In a ball nut, the balls leave the groove at one end and travel back to the other under the nut. The way back is in two halves of one shape; this is a half, and 1,200 are needed a year. Positions are from the nut's middle, on the screw's axis.
- Balls: 2.4 mm, on a 6.16 mm radius; left-hand lead of 10 mm.
- They leave level with the axis, 12.5 mm along it, heading down and outward at 14.5° from the vertical.
- The halves meet below the middle, 11.4 mm under the axis.
- Screw groove: 2.5 mm wide, its bottom at 4.9 mm radius. The half must lift balls out of it without touching it.
- Nut body: leg holes of 3.75 mm and a round seat of 4 mm across underneath, into which the halves are pressed.
- Every ball strikes the pick-up point, at up to 1,500 rpm.

Balls hit the same spot thousands of times a minute, so that spot must be hard, yet the piece must first be bent. Stainless 420 does both: it is bent soft, then hardened to 50 HRC and tumbled smooth.

The tube is 3.7 mm outside with a 0.5 mm wall. Its 2.7 mm bore gives 2.4 mm balls 0.3 mm of play, so they follow one another without passing. The bend has a mean radius of 5.6 mm, about one and a half diameters.

The leg lies along the balls' own direction. On the screw's side it is cut open to a tongue, which tapers from 2 mm at the root to 0.6 at the tip and so fits inside the 2.5 mm groove. Its back is bevelled to clear the groove's bottom.

Bending leaves ends inexact, so the tube is bent long and both ends are milled to length. That keeps the joint to 0.06 mm.

CAD program (CadQuery, mm):

```python
"""One half of the return tube. Its origin is the middle of the leg's end, not the nut's middle; the leg runs toward -z, and the screw lies toward -y."""

import math
import cadquery as cq

AXIS_Z = 23  # height of the screw's axis; TUBE_Z is counted from the same level
LEAD = 10
BALL_PATH_R = 6.16
NUT_TURNS = 2.5
LEAD_ANGLE = math.atan(LEAD / (2 * math.pi * BALL_PATH_R))
TUBE_D, TUBE_WALL, TUBE_R, TUBE_Z, TUBE_GAP = 3.7, 0.5, 5.6, 11.6, 0.06
TUBE_Y = BALL_PATH_R - 0.1  # the leg's outer wall carries on from the bottom of the nut's groove
TONGUE_TIP, TONGUE_ROOT, TONGUE_ROOT_R = (2.3, 0.6), (4.4, 2), 0.6  # way from the leg's end, and width
TONGUE_LAND, TONGUE_BEVEL, TONGUE_CUT = 0.15, 1.3, 0.1  # the tip's thickness, the length of its bevel, and how far past its axis the leg is cut open


def both_sides(half):
    """A whole outline from its half at +x; the other half is its mirror image."""
    return half + [(-y, z) for y, z in reversed(half)]


LEG_WAY = cq.Vector(math.sin(LEAD_ANGLE), 0, -math.cos(LEAD_ANGLE))  # of the leg at +x, away from the nut's groove
LEG_END = cq.Vector(NUT_TURNS * LEAD / 2, TUBE_Y, AXIS_Z)  # x and y are from the nut's middle
LEG_L = (TUBE_Z - AXIS_Z) / LEG_WAY.z  # to the corner that the bend cuts
TUBE_CORNER = LEG_END + LEG_WAY * LEG_L
TUBE_WAY = cq.Vector(TUBE_CORNER.x, TUBE_CORNER.y, 0).normalized()
LEG_PLANE = cq.Plane(origin=LEG_END, xDir=LEG_WAY.cross(cq.Vector(0, 1, 0)), normal=LEG_WAY * -1)


def tube_line():
    """The middle line of one half of the return tube; its leg ends at the origin and runs down z, with the screw at -y."""
    joint = cq.Vector(0, 0, TUBE_Z) + TUBE_WAY * (TUBE_GAP / 2)
    points = [LEG_PLANE.toLocalCoords(p) for p in (LEG_END, TUBE_CORNER, joint)]
    return cq.Wire.makePolygon(points).fillet(TUBE_R)


def tongue_cut():
    """What is cut from the leg on the screw's side; it leaves a tapered tongue that dips into the screw's groove."""
    (tip, tip_w), (root, root_w) = TONGUE_TIP, TONGUE_ROOT
    root_corners = cq.selectors.BoxSelector(
        (-TUBE_D / 2, -2 * TUBE_D, -root - 0.1), (TUBE_D / 2, 2 * TUBE_D, -root + 0.1)
    )
    return (
        cq.Workplane("XZ", origin=(0, TONGUE_CUT, 0))
        .polyline(both_sides([(tip_w / 2, -tip), (root_w / 2, -root), (TUBE_D, -root), (TUBE_D, TUBE_D)]))
        .close()
        .extrude(TUBE_D)
        .edges("|Y")
        .edges(root_corners)
        .fillet(TONGUE_ROOT_R)
    )


tip, land = TONGUE_TIP[0], TUBE_D / 2 - TUBE_WALL + TONGUE_LAND

# the tongue's back is bevelled to clear the groove's bottom
bevel = (
    cq.Workplane("YZ")
    .polyline([(-land, -tip), (-TUBE_D, -tip), (-TUBE_D, -tip - TONGUE_BEVEL), (-TUBE_D / 2, -tip - TONGUE_BEVEL)])
    .close()
    .extrude(TUBE_D / 2, both=True)
)

result = (
    cq.Workplane("XY")
    .circle(TUBE_D / 2)
    .circle(TUBE_D / 2 - TUBE_WALL)
    .sweep(cq.Workplane(obj=tube_line()))
    .cut(tongue_cut())
    .cut(bevel)
)
```
